A boom on a bedside therapy machine turns about a fixed upright steel pin, 30 mm in diameter, and this part closes the pin's lower end and carries the boom's whole weight, 500 N with a patient's legs in it. Its upper face meets the pin's end, which may be drilled up to 20 mm deep, and around the pin a steel shim ring of 30.2 × 42 mm that lies under the boom's plastic bearing flange; the flange sits in a steel seat 64 mm across, whose face is 3 mm above the pin's end. Carers' hands and bedding pass beneath, it is wiped daily, it must come off for service, and the yearly need is 300.

It is a round plate that must come off again, so I turn it from S235 bar, 70 mm across and 12 mm thick, and powder-coat it. It covers the shim completely and stands 3 mm past the seat all round.

Three M6 countersunk screws go up into the pin. The boom overhangs the pin and tips within its bearings' play, so its 500 N can press on one side of the shim's rim, 21 mm from the pin's axis. The plate then levers about the pin's far edge, 15 mm beyond the axis, and a single screw 9 mm out on the loaded side would carry 500 × 36 / 24 = 750 N. An M6 screw is tightened to several thousand newtons, so their layout is a matter of room. On an 18 mm circle the threads end 3 mm inside the pin's edge. The heads' countersinks are 13.6 mm wide with centres 15.6 mm apart, so 2 mm of metal stays between them.

Countersunk heads leave the underside smooth for hands and cloths, and a 3 mm chamfer takes the corner off the lower edge. The upper edge is only broken by 0.5 mm. The upper face is flat right across, so it seats on the pin's end and the shim together, and a shim of another thickness sets the boom's end play.

The model, in build123d:

```python
"""Swivel cap."""

import math
from build123d import *

Z = Vector(0, 0, 1)
UP = (Align.CENTER, Align.CENTER, Align.MIN)
PITCH = {3: 0.5, 4: 0.7, 5: 0.8, 6: 1, 8: 1.25, 10: 1.5, 12: 1.75}
CLEAR = {3: 3.4, 4: 4.5, 5: 5.5, 6: 6.6, 8: 9, 10: 11}
OUTER = 80
SEAT_T = 9
BUSH_FLANGE = 2
CAP_D = 70
CAP_T = 12
CAP_PCD = 18
SWIVEL_SHIM = 1


def polar(radius, degrees):
    return radius * math.cos(math.radians(degrees)), radius * math.sin(math.radians(degrees))


def place(at, up=Z, along=None):
    """A location whose z axis is up and whose x axis is along."""
    return Plane(at, x_dir=along, z_dir=up).location


def hole(at, way, d, depth, **finish):
    return dict(at=tuple(at), along=tuple(way), d=d, depth=depth, **finish)


def tapped(at, way, size, depth, pitch=None):
    """A hole with a thread of that depth, drilled three pitches deeper."""
    step = pitch or PITCH[size]
    return hole(at, way, round((size - step) * 10 + 0.01) / 10, depth + 3 * step, tap=size, tap_depth=depth, **({"pitch": pitch} if pitch else {}))


def drill(holes):
    for h in holes:
        with Locations(place(h["at"], h["along"])):
            Cylinder(h.get("ream", h["d"]) / 2, h["depth"], align=UP, mode=Mode.SUBTRACT)
            if "tap" in h:
                Cylinder(h["tap"] / 2, h["tap_depth"], align=UP, mode=Mode.SUBTRACT)
            if "countersink" in h:
                Cone(h["countersink"] / 2, 0, h["countersink"] / 2, align=UP, mode=Mode.SUBTRACT)


def turn(outside, inside=None, grooves=()):
    """Adds a body turned about z. A groove is (root diameter, z, width)."""
    inside = inside or [(0, outside[0][1]), (0, outside[-1][1])]
    with BuildSketch(Plane.XZ) as half:
        Polygon(*[(d / 2, z) for d, z in outside + inside[::-1]], align=None)
        for d, z, width in grooves:
            with Locations((d / 2, z)):
                Rectangle(50, width, align=Align.MIN, mode=Mode.SUBTRACT)
    revolve(half.sketch, Axis.Z)


PIN_END = -OUTER / 2 - SEAT_T - BUSH_FLANGE - SWIVEL_SHIM  # the boom rests on a shim chosen to suit, and has 1 of room above
CAP_SCREWS = [tapped((*polar(CAP_PCD / 2, a), PIN_END), Z, 6, 15) for a in (0, 120, 240)]
SWIVEL_CAP = dict(outside=[(CAP_D - 6, -CAP_T), (CAP_D, 3 - CAP_T), (CAP_D, -0.5), (CAP_D - 1, 0)])
CAP_HOLES = [hole((*h["at"][:2], -CAP_T), Z, CLEAR[6], CAP_T + 4, countersink=13.6) for h in CAP_SCREWS]

with BuildPart() as cap:
    turn(**SWIVEL_CAP)
    drill(CAP_HOLES)

result = cap.part
```
